- Takes the motor's speed down by 5.2 and passes it on for a further step of 4.45, in a micro steering servo.
- Datum: underside of its input teeth, z = 0.
- Axle: fixed steel pin, 1.0 mm. A support face lies at z = -0.05, and another gear rests above at z = 2.9.
- Driver: nylon pinion, 9 teeth, module 0.2, 2.36 mm over the tips, z = -0.25 to 1.05, axis 5.6 mm away.
- Driven wheel: 49 teeth, module 0.2, 10.0 mm over the tips, z = 1.25 to 2.45, axis 6.0 mm away on the opposite side.
- Pressure angle 20° in both.
- Room round the input teeth: 10 mm across.
- 3,640 rpm; 4.5 N mm at stall.
- Greased, in dry to damp air. 200,000 a year.

The two ratios give a 47-tooth wheel and an 11-tooth pinion. Moulding them as one piece avoids a joint between them. Nylon is chosen because it fills the small pinion, which has only 0.42 mm between tooth root and bore.

Nylon grows in damp air, and so does its driver. The wheel is therefore cut for 5.56 mm centres and is 9.52 mm over the tips as moulded.

At stall the pinion passes 4.5 / 1.1 = 4.1 N. I estimate 38 to 53 MPa in its roots, and damp nylon yields at 45 to 50, so repeated stalls need a test.

The wheel is 0.8 mm thick and solid. The gear is 2.85 mm high, which leaves 0.05 mm under the gear above. The bore is 1.05 mm for free running. The moulding gate sits in a dimple 0.25 mm deep, so its scar can't rub.

CAD program (CadQuery, mm):

```python
"""First gear."""

from math import acos, cos, hypot, pi, radians, sin, sqrt, tan
import cadquery as cq


class Mesh:
    def __init__(self, module, pinion, wheel, centres, face, shift, pinion_d, wheel_d):
        self.module, self.pinion, self.wheel, self.centres = module, pinion, wheel, centres
        self.face, self.shift, self.pinion_d, self.wheel_d = face, shift, pinion_d, wheel_d


SHORT_LEAD = 0.2
DECK_TOP = -1.0
IDLER_CENTRES = 6.0
MOTOR_CENTRES = 5.6
SWELL = 0.04  # the first mesh is nylon, and is cut for centres so much closer than its axles: it grows into them in room air
MESHES = [Mesh(0.2, 9, 47, MOTOR_CENTRES - SWELL, 0.8, 0.5, 2.36, 9.52), Mesh(0.2, 11, 49, IDLER_CENTRES, 1.2, 0.45, 2.76, 10.0),
          Mesh(0.28, 11, 32, IDLER_CENTRES, 2.0, 0.3, 3.8, 9.25), Mesh(0.32, 9, 28, IDLER_CENTRES, 4.2, 0.45, 3.75, 9.5)]
PRESSURE_ANGLE = 20
BACKLASH, TIP_ROOM = 0.1, 0.25  # in modules
RUN_PLAY = 0.05  # on the diameter of each gear's bore and of the axles' guides; these core pins hold 0.02
END_PLAY = 0.05
DECK_GAP, WHEEL_GAP = 0.25, 0.45  # the pinions space the wheels; end play and tilt leave 0.1 of that gap
GEAR_1_Z = DECK_TOP + DECK_GAP
GEAR_2_Z = GEAR_1_Z + MESHES[0].face + WHEEL_GAP
GEAR_3_Z = GEAR_2_Z + MESHES[1].face + WHEEL_GAP
GATE_X, GATE_DIMPLE_D, GATE_DIMPLE_H = 2.3, 1.2, 0.25  # the gate's scar lies below the wheel's face
PIN_D = 1.0


def polar(r, angle):
    return r * cos(angle), r * sin(angle)


def involute(angle):
    return tan(angle) - angle


def radii(mesh, wheel):
    """Root and tip radius of a mesh's wheel or pinion."""
    own, mate = (mesh.wheel_d, mesh.pinion_d) if wheel else (mesh.pinion_d, mesh.wheel_d)
    return mesh.centres - mate / 2 - TIP_ROOM * mesh.module, own / 2


def toothing(mesh, wheel, toward, z=0):
    """Involute teeth with fully rounded roots. A pinion points a tooth, and a wheel a gap, at its mate, which lies at the angle toward."""
    teeth, mate_teeth = (mesh.wheel, mesh.pinion) if wheel else (mesh.pinion, mesh.wheel)
    root, tip = radii(mesh, wheel)
    pressure = radians(PRESSURE_ANGLE)
    base, mate_base = (mesh.module * n / 2 * cos(pressure) for n in (teeth, mate_teeth))
    working = acos((base + mate_base) / mesh.centres)
    both_shifts = (involute(working) - involute(pressure)) * (teeth + mate_teeth) / 2 / tan(pressure)
    thickness = pi / 2 + 2 * (both_shifts - mesh.shift if wheel else mesh.shift) * tan(pressure) - BACKLASH / 2
    half = lambda r: thickness / teeth + involute(pressure) - involute(acos(min(base / r, 1)))
    foot = hypot(base, max(mesh.centres * sin(working) - sqrt(radii(mesh, not wheel)[1] ** 2 - mate_base ** 2), 0))  # the mate's tip touches no lower
    lean = acos(base / foot)
    flank = [foot + (tip - foot) * f for f in (0, 0.15, 0.4, 0.7, 1)]
    step = 2 * pi / teeth
    first = radians(toward) + 0.5 * wheel * step
    outline = cq.Workplane("XY", origin=(0, 0, z)).moveTo(*polar(foot, first - half(foot)))
    for k in range(teeth):
        middle = first + k * step
        start, end = middle + half(foot), middle + step - half(foot)
        outline = (
            outline
            .spline([polar(r, middle - half(r)) for r in flank[1:]], includeCurrent=True)
            .threePointArc(polar(tip, middle), polar(tip, middle + half(tip)))
            .spline([polar(r, middle + half(r)) for r in flank[-2::-1]], includeCurrent=True)
            .spline([polar(root, middle + step / 2), polar(foot, end)],
                    tangents=[polar(-1, start - lean), polar(1, end + lean)], includeCurrent=True)
        )
    return outline.close()


stage = 0
height = GEAR_3_Z - END_PLAY - GEAR_1_Z
axle = PIN_D
wheel_toward = 0
pinion_toward = 180

face = MESHES[stage].face
bore = axle + RUN_PLAY
gear = (
    toothing(MESHES[stage], True, wheel_toward).extrude(face)
    .union(toothing(MESHES[stage + 1], False, pinion_toward, face).extrude(height - face))
    .cut(cq.Workplane("XY").circle(bore / 2).extrude(height))
    .edges(cq.selectors.NearestToPointSelector((0, 0, 0))).chamfer(SHORT_LEAD)
    .cut(cq.Workplane("XY").center(GATE_X, 0).circle(GATE_DIMPLE_D / 2).extrude(GATE_DIMPLE_H, taper=45))
)

result = gear
```
